Please design the stub axle for the wheels of an overhead trolley. Eight go into each feeding robot, 480 a year.

Take the inner face of the trolley's side plate as datum. The plate is 12 mm thick with a reamed 20 mm hole, and can be reached from outside. The wheel turns on a sealed double-row bearing, 25 mm bore, whose inner ring must sit from 31.4 to 52 mm inward of the datum and must not creep either way. Behind the bearing the wheel's bore is 44 mm. The rail's web stands 80 mm from the datum.

The wheel load acts 44 mm from the datum: 3 kN normally, 6 kN when only two of the trolley's four wheels carry. The axle itself does not turn. Barn air is damp and carries ammonia.

The axle is a cantilever, so the joint at the plate decides it. A 32 mm collar seats on the plate and a 20 mm pilot, pressed in by 0.04 mm, centres it. An M16 thread pulls the collar tight.

At 6 kN the moment is 6,000 × 44 = 264 N m. To keep a 32/20 mm ring seated, the clamp must reach 264 / 5.56 mm = 47 kN. In the 13 mm thread relief that is about 360 MPa, which is why I use heat-treated 42CrMo4 and not mild steel. The collar itself sees only 82 MPa.

The collar ends at 31.4 mm and forms the bearing's shoulder. A circlip groove, 1.3 mm wide, starts at 52 mm and holds the other side. The 1.2 mm circlip leaves 0.1 mm of play there, and on a plain 25 mm seat the inner ring could creep that far. So the seat is ground to k5, 0.002 to 0.011 mm over size, to grip the ring; the program draws it 0.006 mm over. The collar clears the 44 mm bore by 6 mm all round.

Everything is round, so it is turned from bar, the bearing seat first. The thread projects 20 mm beyond the plate, enough for a 16 mm high nut.

The axle is blackened, but in the barn air blackened 42CrMo4 still rusts. So the collar's rim is coated with protective wax before the axle is pressed in, as the wheel hides it afterwards, and both ends and the nut are coated after tightening.

CAD program (build123d, mm):

```python
"""Wheel axle."""

from build123d import *

RELIEF_W = 4
PLATE_X, PLATE_T = 83, 12
WHEEL_BEARING = (25, 52, 20.6)
BEARING_X = 31
AXLE_COLLAR, AXLE_PILOT, AXLE_THREAD, AXLE_OUT, AXLE_X = 32, 20, 16, 32, 26
SHAFT_GROOVE = (23.9, 1.3)
PRESS_FIT = 0.04
SEAT_FIT = 0.006  # within k5, 0.002 to 0.011 over size
BASE = (Align.CENTER, Align.CENTER, Align.MIN)
CUT = Mode.SUBTRACT


def outline(points, radius=0):
    """A flat outline, with its corners rounded."""
    turning = sum(a[0] * b[1] - a[1] * b[0] for a, b in zip(points, [*points[1:], points[0]]))
    with BuildSketch() as flat:
        Polygon(*(points if turning > 0 else points[::-1]), align=None)
        if radius:
            fillet(flat.vertices(), radius)
    return flat.sketch


def half_section(points):
    """Half the section of a turned piece, from (diameter, z) points."""
    return Plane.XZ * outline([(d / 2, z) for d, z in points])


def pin_section(d, start, end, edge=1):
    return half_section([(0, start), (d - 2 * edge, start), (d, start + edge), (d, end - edge), (d - 2 * edge, end), (0, end)])


def ring_section(outer, inner):
    with BuildSketch() as section:
        Circle(outer / 2)
        Circle(inner / 2, mode=CUT)
    return section.sketch


def boss(d, start, end, mode=Mode.ADD):
    with Locations((0, 0, start)):
        Cylinder(d / 2, end - start, align=BASE, mode=mode)


seat, tip, collar = WHEEL_BEARING[0] + SEAT_FIT, AXLE_X - PLATE_X, BEARING_X + WHEEL_BEARING[2] - PLATE_X
with BuildPart() as axle:
    revolve(pin_section(seat, tip, 0))
    boss(AXLE_COLLAR, collar, 0)  # its rim is waxed before the axle is pressed in
    revolve(pin_section(AXLE_PILOT + PRESS_FIT, -1, PLATE_T - RELIEF_W, 0.5))
    revolve(pin_section(AXLE_THREAD, 0, AXLE_OUT, 1.5))
    extrude(Pos(0, 0, PLATE_T) * ring_section(AXLE_COLLAR, AXLE_THREAD - 3), -RELIEF_W, mode=CUT)  # thread relief
    extrude(Pos(0, 0, BEARING_X - PLATE_X) * ring_section(AXLE_COLLAR, SHAFT_GROOVE[0]), -SHAFT_GROOVE[1], mode=CUT)

result = axle.part
```
